The rear wall of a pool robot's deck has a notch that is to be filled with a blue decorative strip, matching the other blue details. The datum is the middle of the notch at its lower edge, where the deck stands on a flat plate. The notch is 80 mm wide below and 79 mm at its top, 10 mm up, in a wall 2.5 mm thick. The wall leans inward by 0.75 mm in 10 mm of height. Two ribs stand inside it, 30 mm either side of the middle; the gap between ribs and wall narrows from about 3 mm at the bottom to 2.2 mm at 11 mm up. Before the deck is screwed to the plate, the strip can be reached from below. It sees sun and chlorinated water but no load. 30,000 a year, and nothing should show from outside but the strip.

The ribs, the wall and the plate already enclose the strip inside, outside and below, so it can be trapped and needs no screw or glue. It is one blue ASA moulding in two steps.

The inner step is a flange of 86 × 11 mm, 1.9 mm thick. It slides up between ribs and wall, and laps the notch by about 3 mm at each end, so the strip can't fall outward. The outer step fills the notch. It is 79.4 mm wide at the bottom, 78.6 mm at the top and 2.4 mm deep, which puts its upright face under the leaning wall's, by 0.4 mm at the top and 1.1 mm at the bottom. Once the deck stands on its plate, the strip can't drop out.

Three ridges of 76 × 2 mm, 1.2 mm high, give the face its pattern. The mould parts at the flat back, so the gate's mark stays hidden.

CAD program (build123d, mm):

```python
"""Rear accent, drawn in its place on the robot: X across, the robot's front at -Y, Z up.

The brief's datum, the middle of the notch at its lower edge, lies at x = 0, z = 213 (SHELL_TOP, the plate's top); the wall's outer face is there at y = 118.5.
"""

import functools
import math
from build123d import *

SHELL_TOP = 213
ADD = Mode.ADD
APART = Mode.PRIVATE


def tan(degrees):
    return math.tan(math.radians(degrees))


def station(y):
    """Sketch plane for (x, z); depths run toward the front."""
    return Plane.XZ.offset(-y)


def both_sides(half):
    """The whole outline from the corners of its half."""
    return list(half) + [(-c[0], *c[1:]) for c in reversed(half) if c[0]]


def box(u0, u1, v0, v1, r=0):
    return [(u0, v0, r), (u1, v0, r), (u1, v1, r), (u0, v1, r)]


def oblong(w, h, r=0, u=0, v=0):
    return box(u - w / 2, u + w / 2, v - h / 2, v + h / 2, r)


def moved_in(corners, inset):
    """The corners (u, v, radius) with each side moved in; inset is one size, or one for each side."""
    points, count = [Vector(c[0], c[1]) for c in corners], len(corners)
    insets = inset if isinstance(inset, list) else [inset] * count
    hand = math.copysign(1, sum(points[k - 1].cross(points[k]).Z for k in range(count)))
    normals = [Vector(0, 0, hand).cross(points[(k + 1) % count] - points[k]).normalized() for k in range(count)]
    result = []
    for k, corner in enumerate(corners):
        a, b, p, q = normals[k - 1], normals[k], insets[k - 1], insets[k]
        bend, r = a.cross(b).Z, corner[2] if len(corner) > 2 else 0
        shift = Vector(p * b.Y - q * a.Y, q * a.X - p * b.X) / bend if abs(bend) > 1e-6 else a * p
        result.append((corner[0] + shift.X, corner[1] + shift.Y, r and max(r - math.copysign(1, bend * hand) * (p + q) / 2, 0.3)))
    return result


def sketch(corners, plane=Plane.XY, inset=0):
    """A face through corners (u, v) or (u, v, radius)."""
    corners = moved_in(corners, inset)
    points, runs, edges = [Vector(c[0], c[1]) for c in corners], [], []
    for k, (_, _, r) in enumerate(corners):
        here = points[k]
        back, on = (points[k - 1] - here).normalized(), (points[(k + 1) % len(points)] - here).normalized()
        half = math.radians(back.get_angle(on)) / 2
        runs.append([here + back * (r / math.tan(half)), here + (back + on).normalized() * (r / math.sin(half) - r), here + on * (r / math.tan(half))] if r else [here])
    for run, following in zip(runs, runs[1:] + runs[:1]):
        if len(run) == 3:
            edges.append(Edge.make_three_point_arc(*run))
        if (following[0] - run[-1]).length > 1e-4:
            edges.append(Edge.make_line(run[-1], following[0]))
    return plane * Face(Wire(edges))


def pad(corners, plane, depth, draft=0, inset=0, mode=ADD):
    """The outline drawn out by depth; with draft it narrows on the way."""
    if not draft:
        return extrude(sketch(corners, plane, inset), abs(depth), dir=plane.z_dir * math.copysign(1, depth), mode=mode)
    return loft([sketch(corners, plane, inset), sketch(corners, plane.offset(depth), inset + abs(depth) * tan(draft))], ruled=True, mode=mode)


def tool(corners, plane, depth, draft=0, inset=0):
    """A pad kept apart, to be patterned or trimmed before it is used."""
    return pad(corners, plane, depth, draft, inset, APART)


def pattern(feature, places, mode=ADD):
    add([place * feature for place in places], mode=mode)


@functools.cache
def make_rear_accent():
    with BuildPart() as accent:
        pad(box(-43, 43, SHELL_TOP, SHELL_TOP + 11), station(113.1), -1.9, 1)
        pad(both_sides([(39.7, SHELL_TOP), (39.3, SHELL_TOP + 9.8)]), station(115), -2.4, 1)
        pattern(tool(oblong(76, 2, 0.9), station(117.4), -1.2, 10), [Pos(0, 0, SHELL_TOP + z) for z in (1.8, 4.9, 8)])
    return accent.part


result = make_rear_accent()
```
